To free an SFP+ plug, something must push the host's latch tab off a post on the plug's underside when a nylon pull tab moves back 2.5 mm. Taking x forward from the plug's stop and z into the plug from its underside, the post runs from x = 2.5 to 5.1 mm and is 2.65 mm wide and 0.65 mm high; the latch pushes back with up to 7 N. Beside the post, two slots 1.39 mm wide, centred 1.98 mm off the middle, have 25° ramps from x = 0.9, z = 0.4 to x = 5.7, z = 2.65 and end at x = 7.45. The channel behind them is 0.4 mm deep and 5.3 mm wide. The pull tab can enclose the part behind x = −6.5; it is 4.7 mm wide there, and 10.6 mm behind x = −10.5. At rest nothing may stand below the underside. Yearly need: 200,000.

The part has to slide, bend outward and spring back in a 0.4 mm channel, so it is one stamping of 0.25 mm stainless 301, with no pivot.

Two prongs straddle the post with a 2.8 mm gap. Each ends in a curl of 1.25 mm outer radius, which rides down its ramp without digging in. The curls start 0.1 mm off the ramps, using 0.24 mm of stroke; the remaining 2.26 mm lifts the prongs 1.05 mm. They end 1.0 mm proud, 0.35 mm past the post.

The free leaf is 12.5 mm long and 2.4 mm wide, close to the two prongs' joint width of 2.3 mm. The lift alone stresses its root to about 490 MPa, against a yield near 965 MPa; the latch's push comes on top.

The tail widens to 5.5 mm and has two 1.5 mm holes, through which the nylon locks.

The model, in CadQuery:

```python
"""Latch slider. Each prong ends in a curl, which the ramp drives out against the cage's latch tab."""

import math

import cadquery as cq

BODY_H = 8.55
BODY_L = 47.5
SLIDER_T, SLIDER_Z, SLIDER_R, SLIDER_CORNER = 0.25, 0.05, 1, 0.2
SLIDER_TOP = SLIDER_Z + SLIDER_T
FORK_W = 5.1
FORK_GAP = 2.8
FORK_X = 2.1
CURL_X = 6
CURL_ANGLE = 240
CURL_R = SLIDER_R + SLIDER_T
CURL_Z = SLIDER_Z + CURL_R
LEAF_X1 = -0.5
LEAF_W = 2.4
FLARE_L = 1.5
TAIL_X0, TAIL_X1, TAIL_W, KEY_HOLES, KEY_HOLE_D = -15, -11, 5.5, [(-13, -1.3), (-13, 1.3)], 1.5


def both_sides(points):
    return [*points, *[(x, -y) for x, y in reversed(points)]]


def slider_plan(tip_x):
    """Half the slider's outline: tail, leaf and a prong."""
    return [(TAIL_X0, TAIL_W / 2), (TAIL_X1, TAIL_W / 2), (TAIL_X1, LEAF_W / 2), (LEAF_X1, LEAF_W / 2), (LEAF_X1 + FLARE_L, FORK_W / 2),
            (tip_x, FORK_W / 2), (tip_x, FORK_GAP / 2), (FORK_X, FORK_GAP / 2)]


def curl_point(r, turn):
    """Point on the curl, turn degrees on from its lowest point."""
    a = math.radians(turn - 90)
    return (CURL_X + r * math.cos(a), CURL_Z + r * math.sin(a))


strip = (
    cq.Workplane("XZ")
    .workplane(offset=-TAIL_W)
    .moveTo(TAIL_X0, SLIDER_Z)
    .lineTo(CURL_X, SLIDER_Z)
    .threePointArc(curl_point(CURL_R, CURL_ANGLE / 2), curl_point(CURL_R, CURL_ANGLE))
    .lineTo(*curl_point(SLIDER_R, CURL_ANGLE))
    .threePointArc(curl_point(SLIDER_R, CURL_ANGLE / 2), (CURL_X, SLIDER_TOP))
    .lineTo(TAIL_X0, SLIDER_TOP)
    .close()
    .extrude(2 * TAIL_W)
)

outline = list(reversed(both_sides(slider_plan(BODY_L))))
plan = (
    cq.Sketch()
    .polygon([*outline, outline[0]])
    .vertices()
    .fillet(SLIDER_CORNER)
    .reset()
    .push(KEY_HOLES)
    .circle(KEY_HOLE_D / 2, mode="s")
    .reset()
)

result = strip.intersect(cq.Workplane("XY").placeSketch(plan).extrude(BODY_H))
```
